The drives and controllers of a battery-powered warehouse robot are wired on the bench and dropped into the chassis as one unit. Design what they stand on.

- Datum: centre of the mounting pattern; x across, y along the machine.
- Below: four rubber mounts, 15 mm high, with M6 threads at (±290, ±85).
- Above: eight boxes in a row at x = −255, −200, −145, −72, 2, 70, 212 and 258. Each has M4 holes in 2 mm ears at y ±88.
- Two contactors, with M4 holes at x 102 and 174, y +50 and −50.
- Together these weigh 6.4 kg. Three are servo drives that give off heat through their feet.
- Chassis walls: x ±320, y −110 and +115.
- Vibration from driving; air at 0 to 45 °C.
- 300 a year, in a machine that is already overweight.

A flat plate is enough, since every unit stands on the same level. I choose 5052 aluminium because it spreads the drives' heat and weighs 2.0 kg; the same plate in steel weighs 5.9. It stays bare, so no coating lies between the feet and the metal.

The plate is 610 × 204, which leaves 15 mm to each side wall and keeps 12 mm of metal outside the unit holes.

Thickness is 6 mm for two reasons. An M4 × 8 screw through a 2 mm ear then finds 6 mm of thread and ends flush, so no nuts are needed below. And between the mounts, 580 apart, plate and units together (83 N) sag about 0.8 mm, well inside the 15 mm under the plate.

It is laser-cut; twenty M4 holes are drilled and tapped, and four 6.6 mm holes take the mount screws.

The part in CadQuery (millimetres):

```python
"""Electronics plate. The centre of its mounting pattern lies at x = 0, y = -480; z = 0 is its underside."""

import cadquery as cq

CLEAR = {3: 3.4, 4: 4.5, 5: 5.5, 6: 6.6, 8: 9, 10: 11, 12: 13.5, 16: 17, 20: 20.5}
TRAY_PLATE = (610, 204)
TRAY_PLATE_Y = -480
TRAY_PLATE_T = 6
UNIT_HOLES = 176
UNITS = {  # places along x; width, length, height
    "Servo drive": ((-255, -200, -145), (44, 150, 110)), "Main controller": ((-72,), (70, 156, 113)), "Safety controller": ((2,), (68, 124, 105)),
    "DC converter": ((70,), (44, 152, 96)), "Fuse block": ((212,), (30, 130, 36)), "Terminal block": ((258,), (34, 140, 44))}
CONTACTORS, CONTACTOR_HOLES = [(138, -530), (138, -430)], 72


def grid(xs, ys):
    return [(x, y) for x in xs for y in ys]


def pair(half, middle=0):
    return (middle + half, middle - half)


def square(w, h, x=0, y=0):
    return grid(pair(w / 2, x), pair(h / 2, y))


MOUNT_HOLES = square(580, 170, 0, TRAY_PLATE_Y)
UNIT_PLACES = [(x, TRAY_PLATE_Y) for places, _ in UNITS.values() for x in places]
UNIT_SCREWS = [(x, v) for x, y in UNIT_PLACES for v in pair(UNIT_HOLES / 2, y)] + [(u, y) for x, y in CONTACTORS for u in pair(CONTACTOR_HOLES / 2, x)]


plate = (
    cq.Workplane("XY")
    .center(0, TRAY_PLATE_Y)
    .rect(*TRAY_PLATE)
    .extrude(TRAY_PLATE_T)
    .edges("|Z")
    .fillet(10)
)
holes = (
    cq.Workplane("XY")
    .pushPoints(MOUNT_HOLES)
    .circle(CLEAR[6] / 2)
    .extrude(TRAY_PLATE_T)
    .pushPoints(UNIT_SCREWS)
    .circle(4 / 2)
    .extrude(TRAY_PLATE_T)
)

result = plate.cut(holes)
```
